Inside each belt loop of a tracked robot, a motor driver board has to be kept free of dust and gravel, and twenty covers a year are wanted for it. The board is 84 x 60 mm and lies parallel to a flat aluminium wall, its upper face 5.6 mm from it; the plugged leads bend over at up to 38 mm from the wall and leave together toward the rear, 31 mm from it, through a 22 mm grommet made for a 2 mm wall. Two M3 threads in the wall, 41 mm to either side of the board's middle across its length, are free for fastening, and the outside should offer a flat place for a 28 mm square adhesive cable clip.

The cover carries no load, and twenty a year cannot pay for a mould, so I sinter it in PA12 as one open box.

It measures 94 x 70 x 47 mm outside with 2 mm walls. That leaves 3 mm round the board. Under the roof there are 45 mm, against leads that reach 38 mm, so no plug is pressed when the lid goes on.

The grommet's hole is 22 mm wide in the rear wall, with its middle 31 mm up, in line with the leads. The 2 mm wall suits the grommet's groove.

Two ears, 3 mm thick and 12 mm wide, reach out to the M3 threads. They stand outside the box, so the screws do not open into the board's room. The rim is flat and is bedded in silicone on the wall. The flat roof takes the cable clip.

CAD program (CadQuery, mm):

```python
"""Driver lid."""

import cadquery as cq

CLEAR = {2: 2.4, 2.5: 2.9, 3: 3.4, 4: 4.5, 5: 5.5, 6: 6.6}
LID_SIZE, LID_WALL, LID_EAR, LID_BOLT, LID_MOUTH = (94, 70, 47), 2, (12, 3), 41, (22, 31)  # over the driver; its mouth's diameter and height

LID_BOLTS = [(0, side * LID_BOLT) for side in (-1, 1)]


def rounded_block(length, width, height, radius):
    return (
        cq.Workplane("XY")
        .box(length, width, height, centered=(True, True, False))
        .edges("|Z")
        .fillet(radius)
    )


def make_driver_lid():
    """Bedded in silicone on the inner plate, as are the leads in its grommet"""
    length, width, height = LID_SIZE
    ears = cq.Workplane("XY").slot2D(2 * LID_BOLT + LID_EAR[0], LID_EAR[0], 90).extrude(LID_EAR[1])
    shell = rounded_block(length, width, height, 2 * LID_WALL)
    cavity = rounded_block(length - 2 * LID_WALL, width - 2 * LID_WALL, height - LID_WALL, LID_WALL)
    mouth = (
        cq.Workplane("YZ", origin=(-length / 2, 0, LID_MOUTH[1]))
        .circle(LID_MOUTH[0] / 2)
        .extrude(LID_WALL)
    )
    bolts = cq.Workplane("XY").pushPoints(LID_BOLTS).circle(CLEAR[3] / 2).extrude(LID_EAR[1])
    return ears.union(shell).cut(cavity).cut(mouth).cut(bolts)


result = make_driver_lid()
```
